Design the small gear on a stepper motor's shaft that drives the first wheel of a robot joint with up to 0.44 N m. From the motor's mounting face, the Ø5 h6 shaft is 13 ± 0.5 mm long with a flat, 2 mm from its axis, running from 10 ± 0.2 mm to its end; the motor stands on a 7 mm wall with a Ø12 hole, the 54-tooth wheel set (module 0.5, 20°, shift −0.3, 18 mm centres) lies at 7.9 to 13.9 mm, and another gear turns at 16 mm. It goes in endwise past the wheel's teeth with the motor, must run true and can't be reached for tightening afterwards; 300 a year, running in grease.

With no access for a set screw, the pinion is pressed on. I make it of 16MnCr5, turned and hobbed, with the D-shaped end of its bore milled, then case-hardened. The bore is ground last, true to the teeth, and centres the pinion.

**Teeth.** Eighteen, shifted +0.3 to suit the wheel, are Ø10.3 over the tips and pass the Ø12 hole. They are 6.5 mm wide and cover the wheel set at full height, all but its last 0.4 ± 0.2 mm: their leading ends are chamfered 0.5 mm. The Ø7.8 hub lies below the Ø8.05 root, so the hob runs out over it.

**Fit.** Six millimetres of Ø4.985 bore grip the round part of the shaft. The last 4 mm are D-shaped, with 0.03 mm of play at the flat. This shape backs up the press fit against slipping, and it stops at the start of the flat, 10 mm from the motor. The pinion therefore ends at 14 ± 0.2 mm, about 2 mm short of the next gear, whatever the shaft's length.

CAD program (CadQuery, mm):

```python
"""Motor pinion. Its bore is ground true to the teeth, and centres it. It is pressed on, with the shaft's tail backed, until its key stops at the start of the shaft's flat.
z = 0 is the end away from the motor, 14 from the motor's mounting face; +z points to the motor."""

import math
import cadquery as cq

LEAD_IN, SMALL_LEAD_IN = 0.5, 0.3
MODULE, BACKLASH = 0.5, 0.05  # off each gear
PINION_TEETH, WHEEL_TEETH, LAYSHAFT_TEETH, GEAR_TEETH = 18, 54, 17, 102
FIRST_SHIFT, SECOND_SHIFT = 0.3, 0.5  # modules, out on the small gear and in on the large
SHIFT = {PINION_TEETH: FIRST_SHIFT, WHEEL_TEETH: -FIRST_SHIFT, LAYSHAFT_TEETH: SECOND_SHIFT, GEAR_TEETH: -SECOND_SHIFT}
PINION_FACE = 6.5
PINION_L = 10
PINION_HUB_D = 7.8
PINION_PRESS = 0.015
PINION_KEY_L, PINION_KEY_D, PINION_KEY_R, PINION_KEY_PLAY = 4, 5.2, 0.8, 0.03
MOTOR_SHAFT = 5
MOTOR_FLAT = 2


def polar(r, angle):
    return (r * math.cos(math.radians(angle)), r * math.sin(math.radians(angle)))


def tip_diameter(teeth):
    return MODULE * (teeth + 2 + 2 * SHIFT[teeth])


def gear_outline(teeth):
    """20 degree involute teeth, the first one on +x."""
    pitch_r, tip_r, pressure = MODULE * teeth / 2, tip_diameter(teeth) / 2, math.radians(20)
    base_r, root_r = pitch_r * math.cos(pressure), tip_r - 2.25 * MODULE
    thickness = MODULE * (math.pi / 2 + 2 * SHIFT[teeth] * math.tan(pressure)) - BACKLASH
    involute = lambda r: math.tan(math.acos(base_r / r)) - math.acos(base_r / r)
    half = lambda r: math.degrees(thickness / (2 * pitch_r) + involute(pitch_r) - involute(max(r, base_r)))
    foot_r = max(base_r, root_r)
    middle_r = (foot_r + tip_r) / 2
    outline = cq.Workplane("XY").moveTo(*polar(root_r, -half(root_r)))
    for k in range(teeth):
        mid, after = k * 360 / teeth, (k + 1) * 360 / teeth
        if base_r > root_r:
            outline = outline.lineTo(*polar(base_r, mid - half(base_r)))
        outline = (
            outline.threePointArc(polar(middle_r, mid - half(middle_r)), polar(tip_r, mid - half(tip_r)))
            .lineTo(*polar(tip_r, mid + half(tip_r)))
            .threePointArc(polar(middle_r, mid + half(middle_r)), polar(foot_r, mid + half(foot_r)))
        )
        if base_r > root_r:
            outline = outline.lineTo(*polar(root_r, mid + half(root_r)))
        if k < teeth - 1:
            outline = outline.lineTo(*polar(root_r, after - half(root_r)))
    return outline.close()


def tooth_lead_in(teeth, z):
    """Chamfers the ends of teeth that slide into mesh."""
    tip_r, c = tip_diameter(teeth) / 2, LEAD_IN
    return (
        cq.Workplane("XZ")
        .polyline([(tip_r - c, z), (tip_r + c, z), (tip_r + c, z + 2 * c)])
        .close()
        .revolve(360, (0, 0, 0), (0, 1, 0))
    )


def pinion_key():
    """Round the end of the NEMA 17 shaft, with its flat."""
    return (
        cq.Sketch()
        .circle(PINION_KEY_D / 2)
        .push([(MOTOR_FLAT + PINION_KEY_PLAY + PINION_KEY_D / 2, 0)])
        .rect(PINION_KEY_D, PINION_KEY_D, mode="s")
        .reset()
        .vertices()
        .fillet(PINION_KEY_R)
        .reset()
    )


pinion = (
    gear_outline(PINION_TEETH)
    .extrude(PINION_FACE)
    .faces(">Z")
    .workplane()
    .circle(PINION_HUB_D / 2)
    .extrude(PINION_L - PINION_FACE)
    .cut(tooth_lead_in(PINION_TEETH, 0))
)
pinion = (
    pinion.faces(">Z")
    .workplane(origin=(0, 0, PINION_L))
    .hole(MOTOR_SHAFT - PINION_PRESS, PINION_L - PINION_KEY_L)
    .faces(">Z")
    .edges(cq.selectors.RadiusNthSelector(0))
    .chamfer(SMALL_LEAD_IN)
)
pinion = pinion.cut(cq.Workplane("XY").placeSketch(pinion_key()).extrude(PINION_KEY_L))

result = pinion
```
